- What it does: closes a small electronics case from above, and lifts straight off for repair once its end screws are out.
- Datum: centre of the case's underside at the front end; x across, z up. The case is 120 mm long.
- Base: its side walls end at z 12.5, between x 39 and 41. Just inside each wall is a groove from x 37.3 to 39, with its floor at z 10. The base's sides have lengthwise flutes of radius 1.1, centred at x 41.55 and 3 mm apart; the top one is centred on the joint.
- End plates: 82 wide, top edge at z 28, top corners of radius 2.5. M2.5 thread-forming screws enter at x ±38, z 24.5, with up to 20 N pull on each, and must earth this part.
- Tallest component below: z 21.8, near the centre.
- Air at -25 to +70 °C; wiped with isopropanol; no flaking.
- Quantity: 2,000 yearly.

The cover has one section from end to end, so it is extruded in 6063, cut to the base's length and clear anodised, which leaves no paint to flake.

A tongue on each side locates it. At 1.2 mm thick it has 0.25 mm of play on either side of the groove, and it stops 0.5 mm above the groove's floor, so the outer walls carry the cover. A lift of little more than 2 mm frees it.

The roof is 1.3 mm thick and clears the tallest component by 4.9 mm. The walls are 2 mm, thinning to 1.45 mm at the flutes. These continue the base's pattern, and the lowest is shared between both parts, so the joint lies at its bottom.

Each screw port is 2.2 mm across and open towards the inside, so no hollow die is needed. The screws form threads through the anodising and make the earth contact.

The part in CadQuery (millimetres):

```python
"""Upper shell."""

from math import radians, tan
import cadquery as cq

WIDTH = 82
HEIGHT = 28
LENGTH = 120
SKIN = 1.3  # roof
WALL = 2
CORNER_R = 2.5
EDGE_R = 0.4
FLUTES, FLUTE_PITCH, FLUTE_R, FLUTE_DEPTH = 6, 3, 1.1, 0.55
SCREW_GRID = (76, 21)
SEAM_Z = (HEIGHT - FLUTE_PITCH) / 2  # the shells meet at the bottom of a flute
TONGUE_W, TONGUE_H, PLAY = 1.2, 2, 0.5
RAIL_X = 36  # inner face of the screw ports
PORT_D, PORT_ANGLE, PORT_WALL = 2.2, 70, 1.6  # open ports for thread-forming M2.5 screws
OUTER_X, INNER_X = WIDTH / 2, WIDTH / 2 - WALL


def row(count, pitch, middle=0):
    return [middle + (i - (count - 1) / 2) * pitch for i in range(count)]


SCREW_X, SCREW_Z = row(2, SCREW_GRID[0]), row(2, SCREW_GRID[1], HEIGHT / 2)
FLUTE_AXES = [(OUTER_X + FLUTE_R - FLUTE_DEPTH, z) for z in row(FLUTES, FLUTE_PITCH, HEIGHT / 2)]


def port_mouth(z):
    """The V that opens a screw port to the inside, from top to bottom."""
    half = (SCREW_X[1] - RAIL_X) * tan(radians(PORT_ANGLE / 2))
    return (RAIL_X, z + half), (SCREW_X[1], z), (RAIL_X, z - half)


def is_inner_edge(edge):
    """Lengthwise edges of the screw port, wall and tongue."""
    center = edge.Center()
    return RAIL_X - 0.01 < center.x < INNER_X + 0.01 and center.z < HEIGHT - SKIN / 2


tongue_out = INNER_X - PLAY / 2
tongue_in, tongue_z, root_z = tongue_out - TONGUE_W, SEAM_Z - TONGUE_H, SEAM_Z + WALL
boss_z = SCREW_Z[1] - PORT_D / 2 - PORT_WALL

port = cq.Workplane("XZ").moveTo(SCREW_X[1], SCREW_Z[1]).circle(PORT_D / 2).extrude(-LENGTH)
flutes = cq.Workplane("XZ").pushPoints(FLUTE_AXES).circle(FLUTE_R).extrude(-LENGTH)

shell = (
    cq.Workplane("XZ")
    .polyline([
        (0, HEIGHT), (0, HEIGHT - SKIN), (RAIL_X, HEIGHT - SKIN), *port_mouth(SCREW_Z[1]),
        (RAIL_X, boss_z), (INNER_X, boss_z), (INNER_X, root_z),
        (tongue_in, root_z), (tongue_in, tongue_z), (tongue_out, tongue_z), (tongue_out, SEAM_Z),  # tongue
        (OUTER_X, SEAM_Z), (OUTER_X, HEIGHT),
    ])
    .close()
    .extrude(-LENGTH)
    .edges(">X and >Z")
    .fillet(CORNER_R)
    .cut(port)
    .edges("|Y")
    .filter(is_inner_edge)
    .fillet(EDGE_R)
    .cut(flutes)
    .mirror("YZ", union=True)
)

result = shell
```
